The pool hose pushes onto this piece by its 1.5 inch cuff, 38.1 mm in bore, and the piece must turn freely so that the hose doesn't twist, while a 60 N pull must not draw it out of the cleaner. Up the axis from the foot's centre, it is held in a coupling nut between two 1 mm washers, 39.4 mm in bore, whose facing sides lie at 372 and 375, and the upper one can lift by 0.7 mm in the nut, which is the end play; the nut's top opening is 39.6 mm and ends at 386, and the piece goes in from below past beads of 42.7 mm. A fixed tube of 38.1 to 38.4 mm bore ends under the lower washer at 371, and an inner tube, 30.2 mm over its beads, reaches up to 391 inside; expect sun, chlorine and 1.2 L/s of water, and a run of 30,000 a year.

A 38.1 mm cuff that is pushed on by hand wants a taper. The spigot falls from 38.8 to 37.6 mm over 40 mm, so the cuff slides on easily and then wedges over the last 23 mm.

A flange 42.1 mm across and 3 mm thick runs between the washers. It overlaps the nut's opening by 1.2 mm all round, or 159 mm², so 60 N presses with 0.4 MPa.

Below the flange a 37.8 mm skirt reaches down to 360 inside the fixed tube. The narrow gap along it limits the leak without a rubbing seal that would hinder turning.

The bore narrows from 34.6 mm at the skirt's end to 33.4 mm at the tip, which leaves at least 1.9 mm round the inner tube's beads, and the wall at the tip is 2.1 mm.

ASA stands the sun. The mould parts at the flange, so no seam crosses the hose's seat.

The part in FreeCAD (millimetres):

```python
"""Swivel."""

import math
import FreeCAD as App
import Part
from FreeCAD import Vector

CORE_DRAFT = 0.6
CORE_SLOPE = math.tan(math.radians(CORE_DRAFT))
PLAY = 0.3  # between mouldings that run or slide on each other
OUTER_TO = 371
STEM_BORE = 19.2
CROWN_U = 386
WASHER_R, WASHER_T, SWIVEL_FLANGE_T, SWIVEL_SKIRT_U = 21.7, 1, 3, 360
KEEPER = 0.35  # a bead under each washer keeps them and the swivel in the fitting when it is unscrewed
SPIGOT_D, SPIGOT_TIP_D = 38.8, 37.6  # the standard taper for the cuff of a 1.5 inch pool hose, bore 38.1, which wedges on the last 23 mm
SPIGOT_U, SPIGOT_BORE = 426, 16.7
WASHER_U = OUTER_TO + WASHER_T + SWIVEL_FLANGE_T  # the upper thrust washer
SPIGOT_R = SPIGOT_D / 2 + CORE_SLOPE * (CROWN_U - WASHER_U)  # at the swivel's flange

low, skirt, flange = OUTER_TO + WASHER_T, STEM_BORE - PLAY, WASHER_R - KEEPER - PLAY
points = [
    Vector(SPIGOT_BORE + 0.6, 0, SWIVEL_SKIRT_U),
    Vector(skirt - 0.4, 0, SWIVEL_SKIRT_U),
    Vector(skirt - 0.12, 0, SWIVEL_SKIRT_U + 0.6),
    Vector(skirt, 0, low),
    Vector(flange, 0, low),
    Vector(flange - 0.05, 0, WASHER_U),
    Vector(SPIGOT_R, 0, WASHER_U),
    Vector(SPIGOT_D / 2, 0, CROWN_U),
    Vector(SPIGOT_TIP_D / 2, 0, SPIGOT_U - 0.7),
    Vector(SPIGOT_TIP_D / 2 - 0.7, 0, SPIGOT_U),
    Vector(SPIGOT_BORE, 0, SPIGOT_U),
]
profile = Part.Face(Part.makePolygon(points + points[:1]))
swivel = profile.revolve(Vector(0, 0, 0), Vector(0, 0, 1), 360)

result = swivel
Part.show(result)
```
